Wanted: the moving block that carries a fixture along two rods, driven by a ball screw. Origin on the screw's axis at the block's middle; x along the travel, y rearward, z up.

- Rods of 16 mm at y ±29, each with one ball bushing, 28 mm across and 70 long.
- Ball nut, entering from the -x end: body 14 mm across and 12 long, in a seat 13 deep; four M3 at y ±9.1, z ±5.25. The 8 mm screw passes through.
- A sheet that keeps the bushings in, on the same end: M3 at y ±11, z ±14.5.
- Fixture plate below, its top at z -19: M4 at x -13 and 20, y ±14.

The fixture weighs 9 N, 83 mm behind the screw; a jam there can add 130 N along x. Room allows 150 mm of length. It must run without binding. 12 a year.

Binding is the risk: two bushings and a nut must lie parallel. So the block is milled standing on end, and both bushing bores and the nut's seat are cut from the -x face in one set-up.

A jam gives 130 N x 83 mm = 10.8 N·m of twist. Shared by two bushings that bear about 50 mm apart along their length, that is some 110 N at each end, so the long bushings are kept fully inside.

Length is 73 mm: 70 for the bushing and a 3 mm end wall, open to 20 mm for the rod. The retaining sheet closes the other end. Width is 92 mm, which leaves 3 mm outside the bores; height is 38 mm, with 5 mm above and below them and the underside at z -19.

The M4 threads are 8 mm deep and pass between the bores. 6061-T6 keeps the moving mass low. The two upper edges along x have 4 mm chamfers, and the block is anodised black.

The model, in OpenSCAD:

```openscad
/* Shuttle carriage. */

$fn = 96;
eps = 0.01;

// Thread size, pitch
PITCH = [[2.5, 0.45], [3, 0.5], [4, 0.7], [5, 0.8], [6, 1.0], [8, 1.25]];
LEAD_IN = 0.4;
ROD_D = 16;
ROD_Y = [-29, 29];
BUSH_D = 28;
BUSH_L = 70;
SHUTTLE_BLOCK = [73, 92, 38];
SHUTTLE_TAPS = [for (x = [-13, 20], y = [-14, 14]) [x, y]];
RETAINER_SCREWS = [for (y = [-11, 11], z = [-14.5, 14.5]) [y, z]];
NUT_D = 14;
NUT_L = 12;
NUT_BORE = 10;
NUT_SCREWS = [for (y = [-9.1, 9.1], z = [-5.25, 5.25]) [y, z]];
CHAMFER = 4;

length = SHUTTLE_BLOCK[0];
width = SHUTTLE_BLOCK[1];
height = SHUTTLE_BLOCK[2];

// Holes go down from z = 0.
module drill(d, depth) {
    translate([0, 0, -depth])
        cylinder(h = depth + eps, d = d);
}

module bevel(d, width) {
    translate([0, 0, -width])
        cylinder(h = width + eps, r1 = d / 2, r2 = d / 2 + width + eps);
}

module seat(d, depth) {
    drill(d, depth);
    bevel(d, LEAD_IN);
}

// A blind thread, drilled three pitches deeper.
module tap(m, depth) {
    pitch = lookup(m, PITCH);
    drill(m, depth);
    drill(m - pitch, depth + 3 * pitch);
}

// Places a hole in the -X end face, at [y, z].
module in_end(points) {
    for (p = points)
        translate([-length / 2, p[0], p[1]])
            rotate([0, -90, 0])
                children();
}

// Places a hole in the underside, at [x, y].
module in_underside(points) {
    for (p = points)
        translate([p[0], p[1], -height / 2])
            rotate([180, 0, 0])
                children();
}

module nut_seat(thickness) {
    in_end([[0, 0]]) {
        seat(NUT_D, NUT_L + 1);
        drill(NUT_BORE, thickness + eps);
    }
    in_end(NUT_SCREWS) tap(3, 7);
}

module block() {
    rotate([90, 0, 90])
        linear_extrude(height = length, center = true)
            polygon([
                [-width / 2, -height / 2],
                [width / 2, -height / 2],
                [width / 2, height / 2 - CHAMFER],
                [width / 2 - CHAMFER, height / 2],
                [-width / 2 + CHAMFER, height / 2],
                [-width / 2, height / 2 - CHAMFER]
            ]);
}

difference() {
    block();
    in_end([for (y = ROD_Y) [y, 0]]) {
        seat(BUSH_D, BUSH_L);
        drill(ROD_D + 4, length + eps);
    }
    nut_seat(length);
    in_end(RETAINER_SCREWS) tap(3, 7);
    in_underside(SHUTTLE_TAPS) tap(4, 8);
}
```
